Two sliding arms at the top of a mast carry wheels that rest on a wall and set the machine's distance from it.

- Each slides in a square sleeve, 42 mm inside and 220 mm long.
- A plate with the wheel is fixed on the front end. Fully in, that plate touches the sleeve; the arm must come out 378 mm from there and no further.
- An 8 mm stop screw enters through the sleeve's inboard wall, 45 mm behind its front end. A clamp screw presses from the opposite wall at the same station.
- The wheel touches the wall 112 mm ahead of the arm's front end. Allow 150 N sideways there.
- The rear end takes a plastic plug.
- Make 200 a year.

Stock 40 x 40 x 3 tube in S235 fits the 42 mm sleeve with 1 mm a side, so the arm only needs sawing and one milled slot.

The length is 500 mm. With 378 mm out, 122 mm stays in the sleeve.

The stop screw runs in a 12 mm wide slot in the inboard wall. Its front end is centred 45 mm behind the arm's front, where the screw stands with the arm fully in. Its rear end is centred 376 mm further back and catches the screw at full reach. The opposite wall stays whole for the clamp screw.

Fully out, 150 N acts 490 mm ahead of the sleeve. That is 74 N m on the slotted section of about 3,900 mm³, or 19 MPa.

CAD program (CadQuery, mm):

```python
"""Arm. Its z points rearward, and the slot lies in the wall at +x."""

import math
import cadquery as cq

MAST_TUBE = (40, 40, 3, 4)
TUBE = 40
HALF = TUBE / 2
SLEEVE_X = 160
SLEEVE_L = 220
ARM_END, ARM_L, ARM_OUT, ARM_CLAMP_X = 568, 500, 80, 225
ARM_IN = ARM_END - SLEEVE_X - SLEEVE_L / 2
ARM_PLAY = 0.9  # the clamp screw and its weight push the arm into a corner of the sleeve
ARM_SLOT, ARM_STOP = 12, 8  # a screw in the sleeve's inboard wall runs in a slot of the arm and is its outer stop
ARM_SLOT_Z = (ARM_END - ARM_L / 2 - ARM_CLAMP_X - ARM_IN,
              ARM_END - ARM_L / 2 - ARM_CLAMP_X + ARM_OUT - math.sqrt(((ARM_SLOT - ARM_STOP) / 2) ** 2 - ARM_PLAY**2))  # centres of its ends, rearward from the arm's middle


def tube(size, length):
    """A length of tube along z about its middle."""
    w, h, wall, r = size
    bore = cq.Workplane("XY").box(w - 2 * wall, h - 2 * wall, length).edges("|Z").fillet(r - wall)
    return cq.Workplane("XY").box(w, h, length).edges("|Z").fillet(r).cut(bore)


slot = (
    cq.Workplane("YZ")
    .workplane(offset=HALF)
    .center(0, sum(ARM_SLOT_Z) / 2)
    .slot2D(ARM_SLOT_Z[1] - ARM_SLOT_Z[0] + ARM_SLOT, ARM_SLOT, angle=90)
    .extrude(-MAST_TUBE[2])
)
arm = tube(MAST_TUBE, ARM_L).cut(slot)

result = arm
```
